Design the floor of a 60 x 60 mm precision stage, 150 a year, that carries a steel flexure plate on its top face at z 7 mm and mounts on other stages by four M4 screws on a 50 mm square. Taken from its centre and underside, the plate has M3 threads at (-26, ±10), (16.5, -25.6), (21.5, 2), (3, 7) and (1.5, 25), and is located by 2.5 mm pins at (-26.5, 1.5) and (27, 1.5); a 3 mm pin at (-12.5, 10.5) limits its moving part. A 34 x 13.6 x 1 mm circuit board with parts 1.4 mm high lies about (0, -4.2), parts down, on M2 screws at (±14.2, -0.5), and sensor pieces hang from the plate down to z 2.4 within x -18 to 14, y -25 to -11.5. On the +x face sit a coaxial socket, round-ended flange 13 x 5.2 mm with an M2 screw 4.4 mm to each side and a 4 mm body behind it, at y 12, z 4.3, and a socket block 16 mm wide and 6 mm deep at y -11, standing at z 3, with M2 threads in its underside at (27, -17) and (27, -5). Leads pass through the floor behind both. A 1.5 mm sheet closes the underside. The stage carries 2 kg at 20 to 30 °C.

Temperature settles the material. An aluminium base would grow about 11 ppm/K more than the steel plate, or 0.6 µm/K over the 53.5 mm between the pins, and would strain it. C45 steel grows with it. The base is milled and nickel-plated.

It stands on four 10 x 10 mm corner pads, with the rest relieved by 0.5 mm, so it seats only round its mounting screws. Their 8 mm counterbores go down to z 3, which brings M4 heads flush with the top.

From below, a rebate takes the closing sheet. The board rests on a ledge at z 5 under 2 mm of floor, thinned to 1.5 mm over the tracks on its back. The hanging sensor pieces and the leads get windows right through. The plate's six screws enter from below, on seats that leave 1.8 mm under their heads.

All three pin holes are 0.02 mm under size for a press fit. The coaxial flange sits in a recess 2.6 mm deep, and the socket block in an open pocket.

The part in FreeCAD (millimetres):

```python
"""Fine base. Stands on four corner pads. Sensor and leads lie in its windows and the board in a pocket, behind the bottom cover."""

import FreeCAD as App
import Part
from FreeCAD import Vector


def square(half):
    return [(-half, -half), (half, -half), (half, half), (-half, half)]


SIDE = 60
HALF = SIDE / 2
CORNER_BREAK = 0.6
EDGE_BREAK = 0.3
MOUNT_HOLES = square(25)  # standard stage face: four M4 on a 50 mm square
MOUNT_CBORE = 8
PITCH = {2: 0.4, 2.5: 0.45, 3: 0.5, 4: 0.7, 6: 1}
CLEAR = {2: 2.4, 2.5: 2.9, 3: 3.4, 4: 4.5}
M3_CBORE = 6
PRESS = 0.02  # holes that hold a bought pin are reamed this much under
PIN_D = 3
FINE_BASE_T = 7
FINE_SEAT = 3
FOOT_PAD, UNDER_RELIEF = 10, 0.5
BODY_SCREWS = [(-26, -10), (-26, 10), (16.5, -25.6), (21.5, 2), (3, 7), (1.5, 25)]
BODY_SEAT = 5.2
DOWELS = [(-26.5, 1.5), (27, 1.5)]
DOWEL_D = 2.5
OVERLOAD_AT = (-12.5, 10.5)
POCKET_R = 1.6
BOARD_AT = (0, -4.2)
BOARD_HOLES = [(-14.2, -3.7), (14.2, -3.7)]
BOARD_SCREWS = [(BOARD_AT[0] + x, BOARD_AT[1] - y) for x, y in BOARD_HOLES]  # it lies parts downward
LEDGE_Z, BOARD_RELIEF_DEPTH = 5, 0.5
BOARD_ROOM, BOARD_RELIEF = (-17.6, -12, 17.6, 3), (-11, -12, 11, 3)  # x0, y0, x1, y1; the relief clears the tracks on its back
SENSOR_WINDOWS = [(-18.1, -25.5, 2.6, -11.2), (-2, -22.9, 14.4, -11.2)]
COVER_T, COVER_R, COVER_PLAY, CSK_D = 1.5, 3.2, 0.2, 4.5
COVER = [(-19.5, -28.5, 19.5, 18.5), (-19.5, -18.5, 24, 18.5)]
LEAD_WINDOWS = [(17, -15, 23, -4.5), (12.5, 9.5, COVER[1][2] + COVER_PLAY, 14.5)]  # the second ends with the cover's rebate, so the coaxial socket's hole leaves no skin
COVER_SCREWS = [(7, -25.3), (-14.5, 15), (11, 15), (-14.5, 6)]
COVER_Z = UNDER_RELIEF + COVER_T
ROUND_Y = -11
BLOCK_W, BLOCK_T, BLOCK_Z, BLOCK_PLAY, BLOCK_SCREW_Y = 16, 6, 3, 0.2, 6
BLOCK_SCREWS = [(HALF - BLOCK_T / 2, ROUND_Y + s * BLOCK_SCREW_Y) for s in (-1, 1)]
BLOCK_POCKET_X = 22
COAX_Y = 12
COAX_Z = 4.3
COAX_FLANGE_L = 13
COAX_FLANGE_H = 5.2
COAX_RECESS = 2.6
COAX_SCREW_Y = 4.4
COAX_HOLE = 4.2
UP = Vector(0, 0, 1)
DOWN = Vector(0, 0, -1)
LEFT = Vector(-1, 0, 0)


def level(spots, z):
    return [(x, y, z) for x, y in spots]


def holes(part, mouths, into, d, depth, lead_in=0.0):
    """Plain holes from their mouths along a direction, with a chamfer at the mouth."""
    part = part.cut([Part.makeCylinder(d / 2, depth, Vector(*p), into) for p in mouths])
    if lead_in:
        part = part.cut([Part.makeCone(d / 2 + lead_in, d / 2, lead_in, Vector(*p), into) for p in mouths])
    return part


def blind_threads(part, mouths, into, d, depth):
    """Blind tapped holes, drilled three pitches deeper than the thread."""
    part = holes(part, mouths, into, d, depth)
    return holes(part, mouths, into, round(d - PITCH[d], 1), depth + 3 * PITCH[d])


def rounded_box(length, width, height, corner, radius, along):
    """A box with its four edges along one direction rounded."""
    box = Part.makeBox(length, width, height, corner)
    return box.makeFillet(radius, [e for e in box.Edges if abs(e.Curve.Direction.dot(along)) > 0.99])


def rooms(boxes, radius, height, z=0.0):
    """Rectangles (x0, y0, x1, y1) with round corners, as solids of one height."""
    return [rounded_box(x1 - x0, y1 - y0, height, Vector(x0, y0, z), radius, UP) for x0, y0, x1, y1 in boxes]


def stage_outline():
    c = HALF - CORNER_BREAK
    points = [(HALF, -c), (HALF, c), (c, HALF), (-c, HALF), (-HALF, c), (-HALF, -c), (-c, -HALF), (c, -HALF)]
    return Part.Face(Part.makePolygon([Vector(x, y, 0) for x, y in points + points[:1]]))


BLOCK_POCKET_Y = (ROUND_Y - BLOCK_W / 2 - BLOCK_PLAY, ROUND_Y + BLOCK_W / 2 + BLOCK_PLAY)
BLOCK_POCKET = (BLOCK_POCKET_X, BLOCK_POCKET_Y[0], HALF + 3, BLOCK_POCKET_Y[1])
COVER_REBATE = [(x0 - COVER_PLAY, y0 - COVER_PLAY, x1 + COVER_PLAY, y1 + COVER_PLAY) for x0, y0, x1, y1 in COVER]
COAX_RECESS_W, COAX_RECESS_Z = COAX_FLANGE_L + 0.4, COAX_Z - COAX_FLANGE_H / 2 - 0.2
COAX_SCREWS = [(HALF - COAX_RECESS, COAX_Y + s * COAX_SCREW_Y, COAX_Z) for s in (-1, 1)]
COAX_SCREW_DEPTH = 5


def countersinks(part, mouths, into):
    """For ISO 10642 M2."""
    depth = (CSK_D - CLEAR[2]) / 2
    return part.cut([Part.makeCone(CSK_D / 2, CLEAR[2] / 2, depth, Vector(*p), into) for p in mouths])


base = stage_outline().extrude(Vector(0, 0, FINE_BASE_T))
base = base.makeChamfer(EDGE_BREAK, [e for e in base.Edges if e.CenterOfMass.z > FINE_BASE_T - 0.01])
between_pads = SIDE - 2 * FOOT_PAD
base = base.cut(Part.makeBox(between_pads, SIDE, UNDER_RELIEF, Vector(-between_pads / 2, -HALF, 0)))
base = base.cut(Part.makeBox(SIDE, between_pads, UNDER_RELIEF, Vector(-HALF, -between_pads / 2, 0)))
base = base.cut(rooms(COVER_REBATE, COVER_R + COVER_PLAY, COVER_Z))
base = base.cut(rooms([BOARD_ROOM], POCKET_R, LEDGE_Z))
base = base.cut(rooms([BOARD_RELIEF], POCKET_R, LEDGE_Z + BOARD_RELIEF_DEPTH))
base = base.cut(rooms([*SENSOR_WINDOWS, *LEAD_WINDOWS], POCKET_R, FINE_BASE_T))
base = base.cut(rooms([BLOCK_POCKET], POCKET_R, FINE_BASE_T, BLOCK_Z))
coax_corner = Vector(HALF - COAX_RECESS, COAX_Y - COAX_RECESS_W / 2, COAX_RECESS_Z)
base = base.cut(rounded_box(COAX_RECESS, COAX_RECESS_W, FINE_BASE_T, coax_corner, POCKET_R, LEFT))
base = holes(base, [(HALF, COAX_Y, COAX_Z)], LEFT, COAX_HOLE, HALF - LEAD_WINDOWS[1][2] + 2)
base = blind_threads(base, COAX_SCREWS, LEFT, 2, COAX_SCREW_DEPTH)
base = holes(base, level(MOUNT_HOLES, FINE_BASE_T), DOWN, CLEAR[4], FINE_BASE_T)
base = holes(base, level(MOUNT_HOLES, FINE_BASE_T), DOWN, MOUNT_CBORE, FINE_BASE_T - FINE_SEAT)
base = holes(base, level(BODY_SCREWS, 0), UP, CLEAR[3], FINE_BASE_T)
base = holes(base, level(BODY_SCREWS, 0), UP, M3_CBORE, BODY_SEAT)
base = holes(base, level(DOWELS, FINE_BASE_T), DOWN, DOWEL_D - PRESS, FINE_BASE_T, EDGE_BREAK)
base = holes(base, [(*OVERLOAD_AT, FINE_BASE_T)], DOWN, PIN_D - PRESS, FINE_BASE_T, EDGE_BREAK)
base = holes(base, level([*COVER_SCREWS, *BOARD_SCREWS], 0), UP, 2, FINE_BASE_T)
base = holes(base, level(BLOCK_SCREWS, 0), UP, CLEAR[2], FINE_BASE_T)
base = countersinks(base, level(BLOCK_SCREWS, UNDER_RELIEF), UP)

result = base.removeSplitter()
Part.show(result)
```
